- The arm of a flag-waving figure, hidden in a sleeve; it rocks 30 times a minute through 70 degrees.
- Datum: the point on the shoulder axis from which the arm's centre line starts. The line leaves square to the axis but splayed outward by 23 degrees.
- Inner end: joined for good to the flat front of a steel block, 12.5 mm from the axis. That face is 25 mm high and runs along the axis from 18 mm inward to 22 mm outward of the datum.
- Outer end: takes a plug with a 16.7 mm shank, 45 mm long, whose 3 mm head ends 500 mm along the line. An M4 screw crosses it at 478 mm, square to the plane of axis and arm.
- Worst load: 100 N down at that screw.
- Damp cloth around it. 800 a year.

Light and stiff against bending in every direction means a round tube. The plug's shank sets the bore at 17 mm, so the wall is the choice. With 1.5 mm, a 20 mm S235 tube sees 100 N x 464 mm over 375 mm³ at the weld: 124 MPa, about half its yield strength. A 1 mm wall round the same bore would run at 192 MPa, too much beside a weld that rocks all day.

The inner end is mitred to 23 degrees, so it sits flat on the block without a bracket. There it covers 20 mm of the 25 mm height, which leaves 2.5 mm above and below for the weld.

The rod ends at 497 mm along the line, against the plug's head. A 4.5 mm hole through both walls passes the M4 screw. The tube is sawn, drilled, welded to its block and powder coated. It weighs 0.33 kg.

The model, in CadQuery:

```python
"""Arm rod, along z. Its origin is where the centre line meets the block's face, 13.6 mm along the line from the datum; x points outward."""

import math
import cadquery as cq

SPLAY = 23
ROD_D = 20
ROD_WALL = 1.5
ROD_L = 500
HUB = 25
SOCKET_HEAD = 3
WRIST_SCREW = 22


def cos(angle):
    return math.cos(math.radians(angle))


def pin(d, z, length):
    """A round bar, or the room of a hole."""
    return cq.Workplane("XZ").center(0, z).circle(d / 2).extrude(length / 2, both=True)


def sawn(d, wall, length, start):
    """A length of tube along z, its start mitred: it rises by tan(angle) times x."""
    rise = d * math.tan(math.radians(start))
    waste = (
        cq.Workplane("XZ")
        .polyline([(-d, -rise), (d, rise), (d, -2 * d), (-d, -2 * d)])
        .close()
        .extrude(d, both=True)
    )
    return (
        cq.Workplane("XY", origin=(0, 0, -d))
        .circle(d / 2)
        .circle(d / 2 - wall)
        .extrude(length + d)
        .cut(waste)
    )


ROD_FROM = HUB / 2 / cos(SPLAY)

result = sawn(ROD_D, ROD_WALL, ROD_L - SOCKET_HEAD - ROD_FROM, start=SPLAY).cut(
    pin(4.5, ROD_L - WRIST_SCREW - ROD_FROM, 2 * ROD_D)
)
```
